We need 3,000 a year of a part that squeezes a thin sleeve onto a servo's 19 mm shaft, so that the joint holds 20 N m in an emergency stop and runs at up to 6,000 rpm. The sleeve is 20.97 mm outside and 14 mm long up to a step, slit on two opposite sides, with a 3.2 mm hole at mid-length a quarter turn from the slits. Everything turns inside a 50 mm bore, and the customer tightens it with a 5 mm hex key that comes in from the side at mid-length, about 15 mm off the axis; while slack, the part must keep its place on the sleeve, or the key won't find it.

A single tangential screw suits a key from the side. The collar is a 42 x 14 mm ring of 42CrMo4, turned from bar, with one 1.5 mm slit and an M6 screw across it, 15 mm off the axis. At 16 N m the screw pulls 13 kN; counting only that pull on two faces, 2 × 13 kN × 0.15 × 9.5 mm = 37 N m.

The head sits in an 11 mm counterbore. Its chamfered corner is the outermost point, at 23.5 mm radius, which leaves 1.5 mm to the bore around it.

A quarter turn from the slit, a radial M3 thread takes a keeper screw whose tip stands in the sleeve's hole. Its head seats while the tip is still 0.3 mm from the servo's shaft. The slack collar therefore stays put, slit over slit.

Slit and screws put the ring out of balance. Two 5.3 mm holes on the far side, at 16 mm radius, even that out. The finish is blackened.

CAD program (build123d, mm):

```python
"""Clamp collar. One tangential screw draws the slit shut, and the sleeve onto the motor's shaft."""

import math
from build123d import *

EDGE = 0.5  # usual chamfer
MOTOR_SHAFT_D = 19
SLEEVE_D = 21
SLIT_W = 1.5
COLLAR_D, COLLAR_H, COLLAR_SEAT = 42, 14, 7
CLAMP_M = 6
CLAMP_OFFSET = 15
KEEPER_M = 3
KEEPER_L = 8
KEEPER_SEAT = MOTOR_SHAFT_D / 2 + 0.3 + KEEPER_L  # the head seats before the tip reaches the motor's shaft
BALANCE_D, BALANCE_R, BALANCE_AT = 5.3, 16, (-17, 31)  # two holes even out the slit and the screws
CLEARANCE_D = {3: 3.4, 4: 4.5, 5: 5.5, 6: 6.4}
COUNTERBORE_D = {3: 6.5, 4: 8, 5: 9.5, 6: 11}
ON_BASE = (Align.CENTER, Align.CENTER, Align.MIN)
HANGING = (Align.CENTER, Align.CENTER, Align.MAX)


def polar(r, degrees):
    return r * math.cos(math.radians(degrees)), r * math.sin(math.radians(degrees))


with BuildPart() as collar:
    Cylinder(COLLAR_D / 2, COLLAR_H, align=ON_BASE)
    Hole(SLEEVE_D / 2)
    chamfer(collar.edges().filter_by(GeomType.CIRCLE), EDGE)
    Box(COLLAR_D, SLIT_W, COLLAR_H, align=(Align.MAX, Align.CENTER, Align.MIN), mode=Mode.SUBTRACT)
    # thread behind the slit, clearance and counterbore before it
    with Locations(Location((-CLAMP_OFFSET, 0, COLLAR_H / 2), (90, 0, 0))):
        Cylinder(CLAMP_M / 2, COLLAR_D, align=HANGING, mode=Mode.SUBTRACT)
        Cylinder(CLEARANCE_D[CLAMP_M] / 2, COLLAR_D, align=ON_BASE, mode=Mode.SUBTRACT)
        with Locations((0, 0, COLLAR_SEAT)):
            Cylinder(COUNTERBORE_D[CLAMP_M] / 2, COLLAR_D, align=ON_BASE, mode=Mode.SUBTRACT)
    # keeper screw
    with Locations(Location((0, KEEPER_SEAT, COLLAR_H / 2), (-90, 0, 0))):
        Cylinder(KEEPER_M / 2, KEEPER_SEAT, align=HANGING, mode=Mode.SUBTRACT)
        Cylinder(COUNTERBORE_D[KEEPER_M] / 2, COLLAR_D, align=ON_BASE, mode=Mode.SUBTRACT)
    with Locations([polar(BALANCE_R, at) for at in BALANCE_AT]):
        Hole(BALANCE_D / 2)

result = collar.part
```
